At the rear of a robot joint's motor, one small part has to carry two things: the motor's encoder ring, and a thin bearing that steadies the cable tube running through the shaft.

Measure from the brake disc's rear face, which the part stops against. The shaft's tail is 29 mm in diameter, hollow, and ends at 6.5 mm. The brake's body surrounds you with a 35 mm bore as far as 3 mm. The encoder ring, 42 x 32 x 2 mm, sits from 6 to 8 mm and is glued. The bearing is a 6704 (20 x 27 x 4 mm) from 7 to 11 mm. Its outer ring sits in your part and must be free to slide. The read board, with a 33 mm bore, stands still from 9 to 10.6 mm.

The shaft turns at up to 2500 rpm, in a dry space, and the ring must run true to it. The part transmits almost no torque. 200 a year.

The ring's seat and the bearing's seat overlap in length, so they lie one round the other in a single collar, and both are turned in one set-up. I make the hub from 42CrMo4, the kind of steel used for such shafts, so a press fit stays tight when the motor warms up.

The bore is 28.97 mm, which gives 0.03 of press on the tail and needs no key. The sleeve in front is 34 mm across and clears the brake's bore by 0.5 mm all round. Behind the brake it widens to a 38 mm flange, from 4 to 6 mm, which squares the encoder ring up while the glue sets.

The rear collar is 31.95 mm outside for the ring and 27.02 inside for the bearing, with a wall of almost 2.5 mm between them. It passes through the read board with 0.5 mm to spare. The bearing's recess is 0.3 mm deeper than the bearing needs, so the tube can move along as it warms.

The model, in CadQuery:

```python
"""Large encoder hub. z runs rearward from the joint's turning seam; the brake disc's rear face, where the hub starts, lies at z = 108."""

import cadquery as cq

SLIP = 0.05
BEARING_SLIP = 0.02
PRESS = 0.03
ENCODER_RISE = 6
ENCODER_D = 42
ENCODER_SEAT = 32
ENCODER_T = 2
READ_GAP = 0.4
HEAD_H = 0.6
TAIL_W = 4
BEARING_LIP = 1
CAP_HUB = 1.5

gear_z, gear_w = 34, 18
stator_w = 26
journal, bearing_w = 30, 7
seal_w = 4
tail_d = 27
brake_w = 11

# The stations along a joint, from the turning seam (z = 0) inward.
gear_end = gear_z + gear_w
seal_z = gear_end - CAP_HUB
front_z = seal_z + seal_w + 1  # the fixed bearing
wall_end = front_z + bearing_w + BEARING_LIP
stator_end = wall_end + 1 + stator_w
motor_end = stator_end + 2.5
shield_end = motor_end + bearing_w
brake_end = shield_end + brake_w
track_z = brake_end + ENCODER_RISE - HEAD_H - READ_GAP - ENCODER_T  # the motor's ring
tail_z = track_z + 1  # the tube's bearing
hub_d = journal - 1


def make_encoder_hub():
    """Pressed on the rotor shaft's tail, up to the brake disc. It carries the motor's ring outside and the cable tube's bearing inside."""
    bore, seat, sleeve, ring = (hub_d - PRESS) / 2, (tail_d + BEARING_SLIP) / 2, journal / 2 + 2, (ENCODER_SEAT - SLIP) / 2
    front, end, step = brake_end - 3, tail_z + TAIL_W, tail_z - 0.3
    return (
        cq.Workplane("XZ")
        .polyline([
            (bore, front), (sleeve, front),
            (sleeve, brake_end + 1), (ENCODER_D / 2 - 2, brake_end + 1),
            (ENCODER_D / 2 - 2, track_z), (ring, track_z),
            (ring, end), (seat, end),
            (seat, step), (bore, step),
        ])
        .close()
        .revolve(360, (0, 0), (0, 1))
        .faces("<Z or >Z").edges().chamfer(0.3)
    )


result = make_encoder_hub()
```
